A laser scanner on a vehicle's nose looks out through a slot round both front corners, from 117 to 150 mm above the floor, and the slot must be closed off from the inside without blocking the view or sending light back. From the scanner's axis, the view lies at height 134 and ends 15 degrees behind square on each side; the scanner's head is 59 mm across at height 120, widens to 68 from 151 to 159 and ends at 162. Posts with M4 threads end at height 119, at 100 mm out and 21 ahead, and at 243 out and 52 behind, and a flat roof plate will lie on top at 165. The body's outline is a 750 mm bow, 66 mm ahead of the axis, with 125 mm corners into flanks 280 mm out, and its covers reach 14 mm inside that. It only carries its own weight and the roof, and 200 are needed a year.

The slot needs a floor below the view and a wall behind it. Both come from one sheet of 2 mm 5052 aluminium, which bends without cracking and is stiff enough for a part that carries only a roof.

The floor follows the body's outline, 16 mm inside it, so it clears the covers. Two wings, each 228 mm long, stand up at its rear edge. They sweep back by the same 15 degrees as the view and stay about 4 mm behind it. At 46 mm high they reach the roof, and a 22 mm flange along the top of each takes two M4 clinch nuts for it.

A 64 mm notch, open to the rear, lets the liner slide in from the nose round the scanner's head with 2 to 3 mm to spare. The wings pass the wider part of the head by as much, but the flanges' inner ends pass only 1 mm above its top. Four holes drop onto the posts. Matt black powder coat keeps stray reflections out of the scanner.

The model, in FreeCAD:

```python
"""Gap liner. x and y run from the vehicle's middle, with the nose toward +Y and the scanner's axis at y = 284.
z = 0 is the liner's underside, at height 119. The skirt is the body's outline."""

import math
import FreeCAD as App
import Part
from FreeCAD import Vector

HALF_W, HALF_L = 280, 350
END_R, CORNER_R = 750, 125
SCANNER_Y = 284
LINER_T = 2
LINER_H = 46
LINER_INSET = 16
LINER_NOTCH = 64
WING_AT, WING_SWEEP, WING_L, WING_FLANGE, WING_SCREWS = (37, 270), 15, 228, 22, (40, 200)  # from the scanner's head, just behind its fan
SPACER_AT = ((100, 305), (243, 232))
CLEAR = {3: 3.4, 4: 4.5, 5: 5.5, 6: 6.6, 8: 9, 10: 11}
CLINCH_HOLE = 5.4
SIDES = (-1, 1)
CORNER_X = HALF_W - CORNER_R
CORNER_Y = HALF_L - END_R + math.sqrt((END_R - CORNER_R) ** 2 - CORNER_X**2)


def plan(d):
    """The outline from above, d inside the skirt: straight flanks, round corners, bowed ends."""
    w, l, bow, r = HALF_W - d, HALF_L - d, END_R - d, CORNER_R - d
    x = CORNER_X * bow / (bow - r)
    y = l - bow + math.sqrt(bow**2 - x**2)
    half = math.atan2(y - CORNER_Y, x - CORNER_X) / 2
    mx, my = CORNER_X + r * math.cos(half), CORNER_Y + r * math.sin(half)
    edges = []
    for s in (1, -1):
        edges += [
            Part.LineSegment(Vector(s * w, -s * CORNER_Y, 0), Vector(s * w, s * CORNER_Y, 0)).toShape(),
            Part.Arc(Vector(s * w, s * CORNER_Y, 0), Vector(s * mx, s * my, 0), Vector(s * x, s * y, 0)).toShape(),
            Part.Arc(Vector(s * x, s * y, 0), Vector(0, s * l, 0), Vector(-s * x, s * y, 0)).toShape(),
            Part.Arc(Vector(-s * x, s * y, 0), Vector(-s * mx, s * my, 0), Vector(-s * w, s * CORNER_Y, 0)).toShape(),
        ]
    return Part.Wire(edges)


def beside(points, d):
    """The corners of a line that runs d to the left of these."""
    p = [Vector(*q) for q in points]
    left = [Vector(0, 0, 1).cross(b - a).normalize() for a, b in zip(p, p[1:])]
    return [q + (a + b) * (d / (1 + a.dot(b))) for q, a, b in zip(p, [left[0], *left], [*left, left[-1]])]


def rounded(points, radii):
    """Lines through the points, with an arc at each corner."""
    p, edges = [Vector(*q) for q in points], []
    start = p[0]
    for a, b, c, r in zip(p, p[1:], p[2:], radii):
        u, v = (b - a).normalize(), (c - b).normalize()
        half = u.getAngle(v) / 2
        run = r * math.tan(half)
        middle = b + (v - u).normalize() * (r / math.cos(half) - r)
        edges.append(Part.LineSegment(start, b - u * run).toShape())
        edges.append(Part.Arc(b - u * run, middle, b + v * run).toShape())
        start = b + v * run
    return [*edges, Part.LineSegment(start, p[-1]).toShape()]


def folded(points, t):
    """The section of a bent sheet: one face runs through the points, the other t to their left. Inside radius t."""
    p, q = [Vector(*c) for c in points], beside(points, t)
    left = [(b - a).cross(c - b).z > 0 for a, b, c in zip(p, p[1:], p[2:])]
    faces = rounded(p, [2 * t if k else t for k in left]) + rounded(q, [t if k else 2 * t for k in left])
    ends = [Part.LineSegment(p[0], q[0]).toShape(), Part.LineSegment(p[-1], q[-1]).toShape()]
    return Part.Face(Part.Wire(Part.sortEdges(faces + ends)[0]))


def wing_place(s):
    """X along the front face of the wing on side s, Y toward the gap."""
    return App.Placement(Vector(s * WING_AT[0], WING_AT[1], 0), App.Rotation(Vector(0, 0, 1), -s * WING_SWEEP))


SPACER_XY = [(s * x, y) for x, y in SPACER_AT for s in SIDES]
WING = wing_place(1)
WING_XY = [(s * p.x, p.y) for p in (WING.multVec(Vector(x, -(WING_FLANGE + 2 * LINER_T) / 2, 0)) for x in WING_SCREWS) for s in SIDES]


def bore(points, d, z=0, depth=30):
    """Holes through a part, each centred on its point at height z."""
    return [Part.makeCylinder(d / 2, depth, Vector(x, y, z - depth / 2)) for x, y in points]


def before_wings(d, back, t):
    """A plate with the plan d inside the skirt, from the nose to a line that lies so far behind the wings' faces."""
    a, b = (WING.multVec(Vector(x, -back, 0)) for x in (0, HALF_W))
    corners = [(a.x, a.y), (-a.x, a.y), (-b.x, b.y), (-b.x, -HALF_L), (b.x, -HALF_L), (b.x, b.y), (a.x, a.y)]
    behind = Part.Face(Part.makePolygon([Vector(x, y, -1) for x, y in corners]))
    return Part.Face(plan(d)).extrude(Vector(0, 0, t)).cut(behind.extrude(Vector(0, 0, t + 2)))


t, h = LINER_T, LINER_H

# Wings
section = folded([(-WING_FLANGE, h - t), (-t, h - t), (-t, 0), (4 * t, 0)], t)
upright = App.Placement(Vector(0, 0, 0), App.Rotation(Vector(1, 1, 1), 120))  # X to Y, Y to Z, Z to X
wings = [section.extrude(Vector(0, 0, s * WING_L)).transformed((wing_place(s) * upright).toMatrix()) for s in SIDES]

# Plate, with a round-ended notch around the scanner
r = LINER_NOTCH / 2
p1, p2 = Vector(-r, SCANNER_Y - LINER_NOTCH, -1), Vector(r, SCANNER_Y - LINER_NOTCH, -1)
p3, p4 = Vector(r, SCANNER_Y, -1), Vector(-r, SCANNER_Y, -1)
notch = Part.Face(Part.Wire([
    Part.LineSegment(p1, p2).toShape(),
    Part.LineSegment(p2, p3).toShape(),
    Part.Arc(p3, Vector(0, SCANNER_Y + r, -1), p4).toShape(),
    Part.LineSegment(p4, p1).toShape(),
])).extrude(Vector(0, 0, t + 2))
plate = before_wings(LINER_INSET, -2 * t, t).cut(notch)

part = plate.fuse(wings).removeSplitter()
part = part.cut(bore(SPACER_XY, CLEAR[4]) + bore(WING_XY, CLINCH_HOLE, h))

result = part
Part.show(result)
```
